A sliding splash door of 2 mm sheet hangs on a profile rail. Between sheet and rail it needs a stiff member; please design that.

The sheet's back and the rail's foot are 20 mm apart. Two upright ribs, 735 mm apart, are welded to its ends. From the left rib, M6 screws pass from the door's front into the rail at 36, 168, 300, 432, 564 and 696 mm, all on the rail's centre line. The rail is 20 mm tall. Above that line there is 31 mm of room before a lock fitting, and 27 mm below it the door ends.

With the door shut, its right part overhangs the last rail carriage. A pull of 100 N at the handle, square to the door, acts 487 mm beyond that carriage and 307 mm above the rail. It gets splashed. 120 a year.

The handle's pull bends and twists the overhanging part, and a solid bar resists both with hardly any work. It is 20 x 40 mm flat mild steel, sawn to 735 mm, drilled, welded between the ribs and painted with the door.

The 20 mm fills the gap between sheet and rail, so the screws clamp solid metal. The 40 mm height is twice the rail's and stays inside the room above and below.

At the carriage, 100 N x 487 mm meets a section weakened by a 6.6 mm hole: 33.4 x 20² / 6 = 2227 mm³, or 22 MPa. The twist of 30.7 N m adds about 8 MPa of shear. Below the handle, the bar alone would bend by 0.7 mm; the rail behind it helps.

Six 6.6 mm holes pass the rail's screws.

CAD program (build123d, mm):

```python
"""Door bar, drawn where it sits in the machine with the door shut: x to the right, y to the rear, z up from the floor.
Its left end, at the left rib, is at x = -631; the rail's centre line is at z = 1012."""

from build123d import *

CUT = Mode.SUBTRACT
STANDING = (Align.CENTER, Align.CENTER, Align.MIN)
SKETCH_PLANES = {"X": Plane.YZ, "Y": Plane.XZ, "Z": Plane.XY}
SIDES = {"+X": ((0, 1, 0), (1, 0, 0)), "-X": ((0, -1, 0), (-1, 0, 0)), "+Y": ((-1, 0, 0), (0, 1, 0)), "-Y": ((1, 0, 0), (0, -1, 0)),
         "+Z": ((1, 0, 0), (0, 0, 1)), "-Z": ((1, 0, 0), (0, 0, -1))}
CENTRE = [(0, 0)]


def span(size, at=0):
    return size if isinstance(size, (tuple, list)) else (at - size / 2, at + size / 2)


def length(ends):
    return abs(ends[1] - ends[0])


def inset(ends, by):
    return span(ends)[0] + by, span(ends)[1] - by


def onward(start, long):
    return start, start + long


def grid(us, vs):
    return [(u, v) for u in us for v in vs]


def spot(axis, at, point):
    """A point from its place along an axis and its two other coordinates, in the order x, y, z."""
    k = "XYZ".index(axis)
    return (*point[:k], at, *point[k:2])


def on(side, at, points=CENTRE, frame=Pos(), turn=0):
    """Places on a face that looks to that side, with their z out of it."""
    return [frame * Plane(spot(side[1], at, point), *SIDES[side]).location * Rot(0, 0, turn) for point in points]


CLEAR = {4: 4.5, 5: 5.5, 6: 6.6, 8: 9, 10: 11, 12: 13.5, 16: 17.5}
SHEET = 2
TABLE_W = 350
SWIVEL_W = 250
GUTTER_Y = (-27, (TABLE_W - SWIVEL_W) / 2)
DOOR_X = (-637, 110)
DOOR_Y = GUTTER_Y[0] - 32
RAIL_Z = 1012
RAIL_SCREWS = grid(range(-595, 66, 132), [RAIL_Z])
DOOR_BAR, DOOR_RIB = (20, 40), (6, 30)  # a welded frame behind the sheet


def outline(points):
    """A sketch through corners (u, v) or (u, v, radius)."""
    with BuildSketch(mode=Mode.PRIVATE) as sketch:
        Polygon(*[point[:2] for point in points], align=None)
        for u, v, *r in points:
            if any(r):
                fillet(sketch.vertices().sort_by_distance((u, v, 0))[0], r[0])
    return sketch.sketch


def corners(u, v, r=0):
    (u0, u1), (v0, v1) = span(u), span(v)
    return [(u0, v0, r), (u1, v0, r), (u1, v1, r), (u0, v1, r)]


def pull(sketch, ends, axis="Z", mode=Mode.ADD):
    start, way = min(span(ends)), spot(axis, 1, (0, 0))
    extrude(Pos(spot(axis, start, (0, 0))) * (SKETCH_PLANES[axis] * sketch), length(span(ends)), dir=way, mode=mode)


def prism(points, ends, axis="Z", mode=Mode.ADD):
    pull(outline(points), ends, axis, mode)


def block(x, y, z, mode=Mode.ADD, r=0, axis="Z"):
    """r rounds the edges along the axis."""
    sizes = {"X": x, "Y": y, "Z": z}
    ends = sizes.pop(axis)
    prism(corners(*sizes.values(), r), ends, axis, mode)


def rod(d, ends, points=CENTRE, axis="Z", mode=Mode.ADD):
    with Locations(*on("+" + axis, min(span(ends)), points)):
        Cylinder(d / 2, length(span(ends)), align=STANDING, mode=mode)


def bore(d, ends, points=CENTRE, axis="Z"):
    rod(d, ends, points, axis, CUT)


with BuildPart() as part:
    deep = onward(DOOR_Y + SHEET, DOOR_BAR[0])
    block(inset(DOOR_X, DOOR_RIB[0]), deep, span(DOOR_BAR[1], RAIL_Z))
    bore(CLEAR[6], deep, RAIL_SCREWS, "Y")

result = part.part
```
